- Under the floor of a small indoor vehicle, this part holds the pin on which a wheel's suspension arm swings by 6° each way.
- Datum: the pin's axis, midway along the pin.
- Pin: 16 mm, lying across the vehicle, held by circlips 68 mm apart.
- Arm: 39 mm wide over its bushes. It is 30 mm high and rises rearward at 18°.
- Floor plate: its underside is 67 mm above the pin. Four countersunk M6 holes lie 21 mm behind and 7 mm ahead of the pin, 27 mm to either side. The plate ends 32 mm behind the pin.
- A castor sweeps a 69 mm radius about a point 83 mm ahead and 73.5 mm toward the vehicle's middle.
- Tyre: 200 mm across and 50 mm wide, its middle 19.5 mm outward of the datum. Its axle lies 142 mm behind the pin and 45 mm above it, and swings with the arm. At the top of the swing the tyre comes to 36.5 mm behind the pin.
- Bumper: the 16 mm head of a guide pin, 50 mm above the datum and 12.5 mm toward the vehicle's middle, comes to 23 mm ahead when the bumper is pushed in.
- Ground clearance: nothing lower than 20 mm below the pin.
- Loads on the pin: 275 N up, 220 N fore and aft, and a 12 N m twist about the direction of travel.
- Needed: 400 a year.

Stiffness and two eyes in line matter more here than strength, so the fork is one block of 6061-T6, sawn from bar and milled. Both 16 mm eyes are drilled and reamed in one pass.

The throat is 39.4 mm wide, which leaves the arm 0.4 mm of end play. The block is 68 mm wide to suit the circlips, so each cheek is 14.3 mm thick. That gives the M6 threads, 14 mm deep, solid metal right above the cheeks. Twist and lift together put about 12,000/54 + 137 = 360 N on one eye, only 1.6 N/mm² of bearing pressure.

The throat runs up to 49 mm above the pin, well over the swinging arm, and leaves an 18 mm bridge under the floor. Its inner corners have a radius of 8.5 mm for the cutter.

Behind the pin the block reaches 30 mm, inside the plate's edge and 6.5 mm clear of the tyre at the top of its swing. Ahead it stops at 16 mm, about 9 mm clear of the castor's sweep and 7 mm clear of the bumper's guide pin. It ends 15 mm below the pin.

The part in FreeCAD (millimetres):

```python
"""Pivot fork."""

import FreeCAD as App
import Part
from FreeCAD import Vector

SIDES = (-1, 1)  # right, left
Y, Z = Vector(0, 1, 0), Vector(0, 0, 1)
FAR = 1000  # reaches past any piece
GLUE = 0.2
FLOOR_Z = 122
ARM_BOSS = 37
PIVOT_Z = 55
PIVOT_D = 16
BUSH_T = 1
TOOL_R = 8.5  # inside corners of milled pieces
LEAD_IN = 0.5
FORK_W = 68
FORK_GAP = ARM_BOSS + 2 * BUSH_T + 0.4
FORK_X, FORK_THROAT, FORK_BELOW, FORK_THREAD = (-30, 16), 49, 15, 14
FORK_SCREWS = [(x, side * 27) for x in (-21, 7) for side in SIDES]

top = FLOOR_Z - PIVOT_Z
fork = Part.makeBox(FORK_X[1] - FORK_X[0], FORK_W, top + FORK_BELOW, Vector(FORK_X[0], -FORK_W / 2, -FORK_BELOW))

# The gap between the arms, its edges along X rounded
gap = Part.makeBox(2 * FAR, FORK_GAP, FAR + FORK_THROAT, Vector(-FAR, -FORK_GAP / 2, -FAR))
gap = gap.makeFillet(TOOL_R, [e for e in gap.Edges if abs(e.CenterOfMass.x) < GLUE])
fork = fork.cut(gap)

# The pivot bore, with a lead-in on the outer faces
fork = fork.cut(Part.makeCylinder(PIVOT_D / 2, 2 * FORK_W, Vector(0, -FORK_W, 0), Y))
rims = [
    e for e in fork.Edges
    if isinstance(e.Curve, Part.Circle)
    and abs(e.Curve.Radius - PIVOT_D / 2) < GLUE
    and abs(e.Curve.Center.y) > FORK_GAP / 2 + 1
]
fork = fork.makeChamfer(LEAD_IN, rims)

screws = [Part.makeCylinder(6 / 2, 2 * FORK_THREAD, Vector(x, y, top - FORK_THREAD), Z) for x, y in FORK_SCREWS]
fork = fork.cut(Part.makeCompound(screws))

result = fork
Part.show(result)
```
